Please design the seal under the removable deck of a robot that is hosed down. One per robot, 12 a year.

The deck is 1,070 × 710 mm with 65 mm cut corners. It rests on the heads of threaded inserts that stand 1.6 mm above a frame of 25.4 mm square tube, so a 1.6 mm gap is left all round. The frame's middle line is 1,016 × 656 mm with 56 mm cut corners, and three cross tubes run over the width at the middle and 320 mm either side of it. Outside the frame, the upper edge of a thin sheet-metal body, level with the frame's top, follows the deck's outline.

There are 22 inserts with 13 mm heads and four with 18 mm heads, all along the frame. The deck comes off for service and goes back on the same seal. It should not drum on the cross tubes.

The inserts set the gap, so the seal only has to fill it: closed-cell EPDM sponge, 2.4 mm thick, squeezed by a third to 1.6 mm. Closed cells don't soak up wash water, and the metal seats keep the sponge from being crushed each time the deck goes back on.

The outer edge follows the deck 0.2 mm inside its outline, so the seal covers the body's upper edge and closes the joint where water arrives. Inward it runs 2 mm past the frame tubes, which makes the border about 41 mm wide.

Three 25.4 mm strips lie on the cross tubes. They keep the deck from drumming and hold the large, limp frame in shape while it is laid.

Holes are 1 mm larger than the insert heads, 14 and 19 mm, so no sponge gets caught on the seats. The piece is cut from sheet; nothing is moulded for 12 a year.

CAD program (FreeCAD, mm):

```python
"""Deck gasket."""

from math import sqrt
import FreeCAD as App
import Part
from FreeCAD import Vector

SKIN = 1.52
SLAB = 12.7
TOP_TUBE = 25.4
UP_L = 1070
UP_W = 710
UP_CUT = 65
DECK_SIDE_X, DECK_SIDE_Y, DECK_END_X, POST_Y = 328, (-402, -238, -92, 0, 92, 238, 402), (-222, -117, 117, 222), 320
DECK_END_Y = UP_L / 2 - 24
DECK_FOAM = 2.4
RIVET_NUT = {4: (6, 9, 10.5), 6: (9, 13, 15), 10: (13, 18, 20)}  # body, flange, length
TOP_L, TOP_W, TOP_CUT = UP_L - 2 * (SKIN + SLAB) - TOP_TUBE, 2 * DECK_SIDE_X, 56


def grid(dx, dy, x=0, y=0):
    return [(x + a * dx / 2, y + b * dy / 2) for a in (1, -1) for b in (1, -1)]


def octagon(length, width, cut, inset=0):
    """A rectangle with cut corners, anticlockwise from the right end of the rear edge."""
    x, y, c = width / 2 - inset, length / 2 - inset, cut - inset * (2 - sqrt(2))
    return [(x - c, -y), (x, c - y), (x, y - c), (x - c, y), (c - x, y), (-x, y - c), (-x, c - y), (c - x, -y)]


def prism(points, height):
    corners = [Vector(x, y, 0) for x, y in points]
    return Part.Face(Part.makePolygon(corners + corners[:1])).extrude(Vector(0, 0, height))


def pierce(shape, d, points, reach=20):
    """Round holes through what lies within reach of the XY plane."""
    return shape.cut([Part.makeCylinder(d / 2, 2 * reach, Vector(x, y, -reach)) for x, y in points])


SIDES = (1, -1)
DECK_SCREWS = [(s * DECK_SIDE_X, y) for s in SIDES for y in DECK_SIDE_Y] + [(x, s * DECK_END_Y) for s in SIDES for x in DECK_END_X]
LIFT_POINTS = grid(2 * DECK_SIDE_X, 2 * POST_Y)

gasket = prism(octagon(UP_L, UP_W, UP_CUT, 0.2), DECK_FOAM)  # out over the upper edge of the sheet-metal body
gasket = gasket.makeFillet(2 * SKIN, [e for e in gasket.Edges if e.BoundBox.ZLength > DECK_FOAM / 2])

# the opening, less the strips across it
opening = prism(octagon(TOP_L, TOP_W, TOP_CUT, TOP_TUBE / 2 + 2), DECK_FOAM)
strips = [Part.makeBox(TOP_W, TOP_TUBE, DECK_FOAM, Vector(-TOP_W / 2, y - TOP_TUBE / 2, 0)) for y in (-POST_Y, 0, POST_Y)]
gasket = gasket.cut(opening.cut(strips))

gasket = pierce(gasket, RIVET_NUT[6][1] + 1, DECK_SCREWS)
gasket = pierce(gasket, RIVET_NUT[10][1] + 1, LIFT_POINTS)

result = gasket
Part.show(result)
```
